Behind our scrubbing robot two blades wipe the floor, with suction between them. The rear one seals. This is the front one: it must let water in from ahead and still hold enough suction to lift it.

It is clamped to the forward, hollow face of a curved aluminium wall. That face has a radius of 782 mm over an arc of 59°, and runs from 22 to 55 mm above the floor. A plate closes it off at 55 mm. Seven M5 threads sit 36 mm up, 9.2° apart, the middle one on the centreline. A thin steel strap presses the blade on from the front. Small wheels carry the squeegee once the blades have bent and lost 4 mm of height.

It drags over concrete and tiles in alkaline water. 300 a year, plus spares.

Abrasion and constant bending call for gum rubber. Natural rubber is die-cut flat from 3 mm sheet and takes its curve from the wall, so spares ship flat and need no mould.

The strip is 55 mm high, from the floor to the closing plate, and about 804 mm long, which covers the whole arc. Below the wall 22 mm hangs free, enough to lie over by 4 mm without a sharp kink. Seven 5.5 mm holes match the threads.

Water enters through eight notches in the lower edge, about 100 mm apart, each 7 mm wide and 9 mm high. With the blade bent, about 5 mm of that height stays open: 8 x 6.8 x 5 = 270 mm² in all. The rubber between the notches stays on the floor, so the air that comes from ahead rushes through these gaps and takes the water along.

A foam block behind each end of the strip shuts the way round the notches. There the two blades stand 15 mm apart and their walls 5 mm. Left open, that is 2 x (15 x 18 + 5 x 33) = 870 mm², three times the notches: most of the air would slip in there, and the suction would drop. Each block is closed-cell rubber foam, 15 mm long, which keeps it clear of the last screws. It is glued to the back of the strip in a band 3 mm high, just below the wall, where the rubber hardly bends. With the blade it slides up between the two walls from below. It is cut 2 mm thicker than the gap, so that the walls hold it squeezed, and the model shows it fitted. It fills the gap from the closing plate down to 9 mm above the blades' lower edge. Below the glued band its front is cut to a slant, 6 mm back at the bottom, because the front blade lies over rearward and bends about 5 mm into that space. With the blades bent that leaves 2 x (15 x 5 + 10 x 6 / 2) = 210 mm² for the water from the sides, less than the notches. At the top of each block the M6 screw of the squeegee's end roller stands 3 mm out of the closing plate. Its tip dents the soft foam, which the model doesn't show. Each spare blade brings its own two blocks.

CAD program (OpenSCAD, mm):

```openscad
// Front blade.

$fn = 96;
ARC_FN = 720;  // for the large radii of the blades

CLEAR_5 = 5.5;  // clearance hole
// y of the arc's centre on the robot (here it lies at 0), radius of the wall's face, thickness, half angle
FRONT_CENTRE = 300;
FRONT_WALL = 782;
FRONT_THICK = 3;
FRONT_HALF = 29.5;
// the end blocks reach back to the rear blade and its wall
REAR_CENTRE = 468;
REAR_WALL = 656;
BLADE_HIGH = 55;
BLADE_WALL = 5;  // thickness of both walls
BLADE_WALL_LOW = 22;  // lower edge of both walls
BLADE_SCREW_Z = 36;
BLADE_SCREWS = 7;

low = 0;
high = BLADE_HIGH;
notches = 8;

inner = FRONT_WALL - FRONT_THICK;
outer = FRONT_WALL;
foot = BLADE_WALL_LOW;
back = outer + BLADE_WALL;
rear = REAR_WALL;

// Section of an end block: glued to the strip just below the wall, slanted under that, and rising behind the wall
block = [
    [outer - 1, foot], [outer - 1, foot - 3], [outer, foot - 3], [outer + 6, low + 9],
    [outer + 23, low + 9], [outer + 23, high], [back, high], [back, foot]
];
// Section of the rear blade and its wall, where the blocks end
behind = [
    [rear, low], [rear, foot], [rear - BLADE_WALL, foot], [rear - BLADE_WALL, high + 1],
    [rear + 40, high + 1], [rear + 40, low]
];

function box_outline(u0, u1, v0, v1) = [[u0, v0], [u1, v0], [u1, v1], [u0, v1]];

// An outline (r, z) turned about the z axis; a sector lies evenly about +y.
module spun(profile, angle = 360) {
    rotate([0, 0, 90 - angle / 2])
        rotate_extrude(angle = angle, $fn = ARC_FN)
            polygon(profile);
}

// Screws along the blade, about the centre of its arc.
module blade_screws() {
    step = (FRONT_HALF - 2) / floor(BLADE_SCREWS / 2);
    for (k = [-floor(BLADE_SCREWS / 2) : floor(BLADE_SCREWS / 2)])
        rotate([0, 0, -k * step])
            translate([0, inner - FRONT_THICK - 1, BLADE_SCREW_Z])
                rotate([-90, 0, 0])
                    cylinder(d = CLEAR_5, h = 2 * (FRONT_THICK + 1));
}

difference() {
    union() {
        difference() {
            spun(box_outline(inner, outer, low, high), 2 * FRONT_HALF);
            blade_screws();
            // water passes under the front blade
            for (k = [0 : notches - 1])
                rotate([0, 0, FRONT_HALF * (2 * (k + 0.5) / notches - 1)])
                    spun(box_outline(inner - 1, outer + 1, low - 1, low + 9), 0.5);
        }
        // foam blocks, drawn as squeezed between the walls, close the ends down to the notches' height
        for (side = [1, -1])
            rotate([0, 0, side * (FRONT_HALF - 0.6)])
                spun(block, 1.1);
    }
    translate([0, REAR_CENTRE - FRONT_CENTRE, 0])
        spun(behind);
}
```
